- A bell crank that carries one front corner of a mower's cutting deck; an actuator turns it. There is one each side, 1,200 a year.
- Datum: the pivot axis, with the lever in its middle position. It swings 17 degrees up and 27 down from there.
- At the pivot: a steel boss, 32 mm outside.
- Deck pin: 228 mm behind, 34 mm below, in a bush of 14 mm outside diameter.
- Actuator and tie-rod pin: 10 mm, 8 mm behind and 82 mm above. The tie rod's clevis straddles the lever from behind, with a slot 10 mm wide and 40 mm deep.
- A 22 mm tube joins both levers, 49 mm ahead and 116 mm above.
- Sideways: a rail is 14 mm outboard of the lever's middle plane, and a washer on the deck's hanger 4.5 mm inboard.
- Load: 2,000 N from the actuator, with the deck jammed. People also pull the tube up with 500 N.

The clevis slot is 10 mm wide and the hanger's washer is 4.5 mm from the middle plane, so 8 mm plate is the thickest that moves freely.

With the deck jammed, 2,000 N on the 82 mm crank gives 164 N m, or 711 N at the deck pin. The hub is 48 mm across with a 32.3 mm hole. Even without help from the welded boss it sees 164,000 / 2,136 = 77 MPa, which S235 carries easily.

The long arm tapers from the hub's 24 mm radius to 16 mm at the deck pin, as the moment falls. The upper part is one web round hub, clevis pin and cross tube. Behind the pin it ends after 13 mm, so that it stays inside the 40 mm throat as the lever turns. A 16 mm radius fills the corner between the arms.

Everything lies in one plane, so a laser cuts the outline and all the holes. It can't hold the bush's press fit, though: the holes for bush and pin are cut 0.5 mm small and reamed to 14 H7 and 10 H9. The holes for boss and tube have 0.3 mm of play for welding, and the edges are broken by 0.3 mm for the hands that take hold here.

The model, in CadQuery:

```python
"""Front lever, drawn lying flat: the origin is on the pivot axis, x points to the rear and y up; z = 0 is one face, 4 mm from the middle plane."""

import math
import cadquery as cq

EDGE_BREAK = 0.3  # the outline is brushed to this, as hands meet its cut edges
LEVER_T = 8
LEVER_HUB = 24
LEVER_EYE = 16
CRANK, HANDLE = (8, 82), (-49, 116)
ARM = (228, -34)
BOSS_D = 32
HANGER_BUSH_D = 14
LINK_PIN_D = 10
CROSS_TUBE_D = 22
WELD_PLAY = 0.3


def turned(radius, degrees, centre=(0, 0)):
    return centre[0] + radius * math.cos(math.radians(degrees)), centre[1] + radius * math.sin(math.radians(degrees))


def tangents(circles):
    """Outward directions of the straight runs of a band round circles (x, y, r), listed anticlockwise."""
    pairs = zip(circles, [*circles[1:], circles[0]])
    return [math.degrees(math.atan2(b[1] - a[1], b[0] - a[0]) - math.acos((a[2] - b[2]) / math.dist(a[:2], b[:2]))) for a, b in pairs]


def band(circles):
    """The outline of a band that lies round circles."""
    ways = tangents(circles)
    x, y, r = circles[0]
    outline = cq.Workplane("XY").moveTo(*turned(r, ways[-1], (x, y)))
    for k, (x, y, r) in enumerate(circles):
        after = circles[(k + 1) % len(circles)]
        middle = ways[k - 1] + (ways[k] - ways[k - 1]) % 360 / 2
        outline = outline.threePointArc(turned(r, middle, (x, y)), turned(r, ways[k], (x, y)))
        if k < len(circles) - 1:
            outline = outline.lineTo(*turned(after[2], ways[k], after))
    return outline.close()


upper = [(*CRANK, 13), (*HANDLE, LEVER_EYE)]

crank = (
    band([(0, 0, LEVER_HUB), (*ARM, LEVER_EYE)])
    .extrude(LEVER_T)
    .union(band([(0, 0, LEVER_HUB), *upper]).extrude(LEVER_T))
    .edges("|Z")
    .edges(cq.selectors.NearestToPointSelector((LEVER_HUB, LEVER_HUB, LEVER_T / 2)))
    .fillet(16)
)

# Breaks the outline on both faces. Holes stay square.
crank = crank.faces("|Z").edges().chamfer(EDGE_BREAK)

crank = (
    crank.faces(">Z")
    .workplane(origin=(0, 0, 0))
    .pushPoints([(0, 0)])
    .hole(BOSS_D + WELD_PLAY)
    .pushPoints([ARM])
    .hole(HANGER_BUSH_D)
    .pushPoints([CRANK])
    .hole(LINK_PIN_D)
    .pushPoints([HANDLE])
    .hole(CROSS_TUBE_D + WELD_PLAY)
)

result = crank
```
